This cover sits on the flat roof of a toy rover and carries its head mast, dish post and flag. A child fits it; 100,000 a year.

Datum: mast axis and centreline; x runs to the tail, heights from the roof.
- Roof seats: 2.5 mm diameter, 2.5 deep, at x 16 and 28.5, 8.2 each side.
- Mast (x 0, centre) and dish post (x 35, 7.7 left) have slit pegs: shank 3.25, gripping land 3.6, barbs 4.1. From shoulder to barb is 5.0. They turn by hand and stay put. The roof is open beneath them.
- Flag (x 35, 7.7 right): peg 3.9 long, three crush edges on 2.7.
- Room: x -3.4 to 43; half-width 8.2 ahead of x 2, 11.2 behind it; height 10.
- Pressing it home takes under 50 N in all.
- It comes off again without tools, to reach the barbs.

Four pegs under one thumb decide the fastening. Each is six-sided with three sharp ribs on 2.7 mm, which crush 0.2 mm in the 2.5 mm seats at an estimated 11 N, so 44 N for the set. ABS suits that and moulds well as a thin shell: walls are 1.2 mm, open below, and the tool parts at the rim. The pillars above the pegs are thicker, at 3.5 mm, and the tail corners by the dish post and flag are solid for their whole 2.9 mm of height, so the top may show sink marks there.

Mast and dish post each get a through bore of 3.4 mm in a boss of 5.6 mm. Their lands of 3.6 mm are squeezed 0.2 mm, which gives the friction. The bosses are 4.9 mm tall, so a peg with 5.0 mm between shoulder and barb has 0.1 mm to turn in. The flag's bore is 2.5 mm and crushes the edges of its peg, as a flag need not turn.

A raised equipment box with a ridge gives the top its look. Under the tail a notch 7 mm wide and 0.9 mm high lets a fingernail lift the deck.

The part in FreeCAD (millimetres):

```python
"""Deck. The mast's axis stands at x -2 and the roof at height 43; y runs to the rover's right."""

import FreeCAD as App
import Part
from FreeCAD import Vector
from math import cos, pi, radians, sin, tan

WALL = 1.2
DRAFT = 0.7
PIN_PLAY = 0.15  # between a peg's six-sided core and its seat, on the diameter
BITE = 0.2  # crush edges and ribs, on the diameter: twice a moulding's tolerance
LEAD = 0.3  # lead-in chamfers
SEAT_D = 2.5
PEG_D = SEAT_D + BITE
SPLIT_SEAT_D = 3.4
ROOF = 43
DECK_PEGS, DECK_PEG_Y, DECK_SEAT = (14, 26.5), 8.2, 40.5
DECK_FRONT, DECK_REAR, DECK_HALF, DECK_TOP, LEDGE_FRONT, LEDGE_HALF = 2.5, 37, 11, 45.9, -5.2, 8
DECK_STEP = [(4, 44.6), (15.4, 44.6), (16.6, DECK_TOP), (4, DECK_TOP)]
DECK_BOX_TOP, RIDGE_FRONT, RIDGE_REAR, RIDGE_TOP, DECK_BOX_REAR, LATCH_Y = 48, 16.6, 20.6, 49, 22, 6
MAST_X, POST_X, POST_Y, SOCKET_TOP, SOCKET_D = -2, 33, 7.7, 47.9, 5.6
DECK_CEILING = DECK_TOP - WALL
PRY_HALF, PRY_HEIGHT = 3.5, 0.9  # a notch for a fingernail under the deck's tail
SOCKETS = {(MAST_X, 0): SPLIT_SEAT_D, (POST_X, -POST_Y): SPLIT_SEAT_D, (POST_X, POST_Y): SEAT_D}  # mast, dish post and flag
UP = Vector(0, 0, 1)


def outline(points):
    """A closed polygon."""
    return Part.makePolygon(points + points[:1])


def oblong(x0, x1, y0, y1, z, corner=0):
    """A rectangle at height z, with rounded corners."""
    if not corner:
        return outline([Vector(x0, y0, z), Vector(x1, y0, z), Vector(x1, y1, z), Vector(x0, y1, z)])
    r = corner
    centres = [(x1 - r, y1 - r), (x0 + r, y1 - r), (x0 + r, y0 + r), (x1 - r, y0 + r)]
    arcs = [Part.ArcOfCircle(Part.Circle(Vector(x, y, z), UP, r), i * pi / 2, (i + 1) * pi / 2).toShape()
            for i, (x, y) in enumerate(centres)]
    ends = [
        (Vector(x1 - r, y1, z), Vector(x0 + r, y1, z)),
        (Vector(x0, y1 - r, z), Vector(x0, y0 + r, z)),
        (Vector(x0 + r, y0, z), Vector(x1 - r, y0, z)),
        (Vector(x1, y0 + r, z), Vector(x1, y1 - r, z)),
    ]
    edges = []
    for arc, (a, b) in zip(arcs, ends):
        edges += [arc, Part.LineSegment(a, b).toShape()]
    return Part.Wire(edges)


def block(x0, x1, y0, y1, start, end, draft=0, corner=0):
    """An upright block from start to end; with draft it narrows on the way."""
    if not draft:
        return Part.makeBox(x1 - x0, y1 - y0, end - start, Vector(x0, y0, start))
    inset = (end - start) * tan(radians(draft))
    base = oblong(x0, x1, y0, y1, start, corner)
    top = oblong(x0 + inset, x1 - inset, y0 + inset, y1 - inset, end, corner - inset if corner else 0)
    return Part.makeLoft([base, top], True, True)


def flank_block(points, y0, y1):
    """A side view of (x, height) drawn out from y0 to y1."""
    face = Part.Face(outline([Vector(x, y0, z) for x, z in points]))
    return face.extrude(Vector(0, y1 - y0, 0))


def boss(at, d, start, end, draft=0, seam=0):
    """A round boss; seam is the angle of its seam line, which belongs inside a wall."""
    base, height = Vector(at[0], at[1], start), end - start
    if draft:
        solid = Part.makeCone(d / 2, d / 2 - height * tan(radians(draft)), height, base)
    else:
        solid = Part.makeCylinder(d / 2, height, base)
    return solid.rotated(base, UP, seam)


def regular_prism(at, radius, sides, start, end, rotation=0):
    angles = [radians(rotation + i * 360 / sides) for i in range(sides)]
    points = [Vector(at[0] + radius * cos(a), at[1] + radius * sin(a), start) for a in angles]
    return Part.Face(outline(points)).extrude(Vector(0, 0, end - start))


def thumb_peg(at, start, end):
    """A six-sided peg with three sharp ribs that goes in with 11 N, so that a child's thumb seats four at once."""
    core = regular_prism(at, (SEAT_D - PIN_PLAY) / 2, 6, end, start, 30)
    ribs = regular_prism(at, PEG_D / 2, 3, end, start)
    tip, height, base = PEG_D / 2 - LEAD, start - end, Vector(at[0], at[1], end)
    # the lead-in, with its seam line at a flat without a rib
    point = Part.makeCone(tip, tip + height, height, base).rotated(base, UP, 180)
    return core.fuse(ribs).removeSplitter().common(point)


def pry_notch():
    return block(DECK_REAR - 2, DECK_REAR + 2, -PRY_HALF, PRY_HALF, ROOF, ROOF + PRY_HEIGHT, 5)


def make_deck():
    box_half, box_top = DECK_HALF - 0.6, DECK_BOX_TOP
    deck = block(DECK_FRONT, DECK_REAR, -DECK_HALF, DECK_HALF, ROOF, DECK_TOP, 2, 0.6)
    deck = deck.cut(flank_block(DECK_STEP, -DECK_HALF, DECK_HALF))

    # equipment box with its arched ridge and corner beads
    box = block(DECK_FRONT + 0.2, DECK_BOX_REAR + 0.4, -box_half, box_half, ROOF, RIDGE_TOP, 2)
    side_view = [(0, ROOF), (0, box_top), (RIDGE_FRONT, box_top), (RIDGE_FRONT + 0.1, RIDGE_TOP), (RIDGE_REAR, RIDGE_TOP), (DECK_BOX_REAR, DECK_TOP), (DECK_BOX_REAR, ROOF)]
    box = box.common(flank_block(side_view, -DECK_HALF, DECK_HALF))
    arch_x = RIDGE_FRONT - 0.6
    arch = Part.Ellipse(Vector(arch_x, 8.6, box_top), Vector(arch_x + 3, 0, box_top), Vector(arch_x, 0, box_top))
    box = box.cut(Part.Face(Part.Wire(arch.toShape())).extrude(Vector(0, 0, 1)))
    deck = deck.fuse(box).removeSplitter()
    for side in (-1, 1):
        bead = boss((DECK_FRONT + 0.9, side * (DECK_HALF - 0.9)), 1.6, ROOF, box_top + 0.1, DRAFT)
        deck = deck.fuse(bead).removeSplitter()
        latch = [(RIDGE_FRONT + x, box_top + z) for x, z in ((-2, -0.1), (2.4, -0.1), (2.4, 0.7), (0, 0.6))]
        deck = deck.fuse(flank_block(latch, side * LATCH_Y - 0.5, side * LATCH_Y + 0.5)).removeSplitter()
    ledge = block(LEDGE_FRONT, DECK_FRONT + 1, -LEDGE_HALF, LEDGE_HALF, ROOF, DECK_TOP, 2, 0.6)
    deck = deck.fuse(ledge).removeSplitter()

    # hollows
    deck = deck.cut(block(DECK_FRONT + 1.4, RIDGE_REAR - 0.2, WALL - box_half, box_half - WALL, ROOF, box_top - WALL, 2))
    deck = deck.cut(block(RIDGE_FRONT, DECK_REAR - WALL, WALL - DECK_HALF, DECK_HALF - WALL, ROOF, DECK_CEILING))
    deck = deck.cut(block(LEDGE_FRONT + WALL, DECK_FRONT + 3, WALL - LEDGE_HALF, LEDGE_HALF - WALL, ROOF, DECK_CEILING))
    deck = deck.removeSplitter()
    for side in (-1, 1):
        y0, y1 = sorted((side * POST_Y, side * (DECK_HALF - 1)))
        deck = deck.fuse(block(POST_X, DECK_REAR - 1, y0, y1, ROOF, DECK_CEILING)).removeSplitter()
    for at, d in SOCKETS.items():
        bore = d / 2
        socket = boss(at, SOCKET_D, ROOF, SOCKET_TOP, seam=180 if at[0] == MAST_X else 0)
        deck = deck.fuse(socket).removeSplitter()
        hole = Part.makeCylinder(bore, SOCKET_TOP - LEAD - ROOF, Vector(at[0], at[1], ROOF))
        lead_in = Part.makeCone(bore, bore + LEAD / 2, LEAD, Vector(at[0], at[1], SOCKET_TOP - LEAD))
        deck = deck.cut(hole.fuse(lead_in))
    for x, top in zip(DECK_PEGS, (box_top - 1, DECK_CEILING)):
        for side in (-1, 1):
            at = (x, side * DECK_PEG_Y)
            deck = deck.fuse(boss(at, PEG_D + 0.8, ROOF, top, -DRAFT, seam=side * 90)).removeSplitter()
            deck = deck.fuse(thumb_peg(at, ROOF, DECK_SEAT + 0.2)).removeSplitter()
    return deck.cut(pry_notch()).removeSplitter()


result = make_deck()
Part.show(result)
```
